In a toy drone's belly, the steel shell of a charging socket stands close beside a lithium pouch cell. If they rub, the shell can wear through the pouch's foil. Something has to lie between them.

Measured on the cell's side face, from the upright centre line of the socket:

- Shell: 3.75 mm to each side, passing the whole height of the cell.
- Gap from pouch to shell: 0.75 mm. Some of it must stay free.
- Cell: 7.5 mm high, with edges rounded to a radius of 1.2 mm, which leaves 5.1 mm of the side's height flat.
- A plastic rib of the body stands beside the cell, its near face 4.8 mm to one side.

The part goes on the cell before the cell enters the toy, and must stay put through crashes. One per toy, 200,000 a year.

Polyester film is tough, insulates well and takes little of the gap. At 0.25 mm it leaves 0.5 mm free. With adhesive on its back it needs no other fixing and travels with the cell into the toy.

The piece is 9 mm long, so it covers the 7.5 mm shell with 0.75 mm over at each end. Its edge then stops 0.3 mm short of the body's rib, which cannot catch and peel it as the cell goes down. It is 5 mm high on a 7.5 mm cell, because the side is flat for only 5.1 mm. Film this thick does not stay bent round the cell's edges: at a height of 7 mm, 0.95 mm of it at top and bottom would stand off the pouch, by up to 0.47 mm, with bare adhesive behind it, and could catch and start to peel. A height of 5 mm still keeps the upright shell off the pouch, whose edges curve away from it.

Corners of 1 mm radius are less likely to lift than square ones. A steel-rule die cuts the outline in one stroke from self-adhesive sheet.

The part in CadQuery (millimetres):

```python
"""Cell insulator, drawn lying flat: x runs along the cell's height, y along its side, z away from the pouch.

The origin is on the adhesive face, on the socket's centre line and halfway up the cell.
"""

import cadquery as cq

FILM_L, FILM_H, FILM_T, FILM_CORNER = 9, 5, 0.25, 1  # insulates the pouch from the charging socket


def make_cell_insulator():
    return (
        cq.Workplane("XY")
        .rect(FILM_H, FILM_L)
        .extrude(FILM_T)
        .edges("|Z")
        .fillet(FILM_CORNER)
    )


result = make_cell_insulator()
```
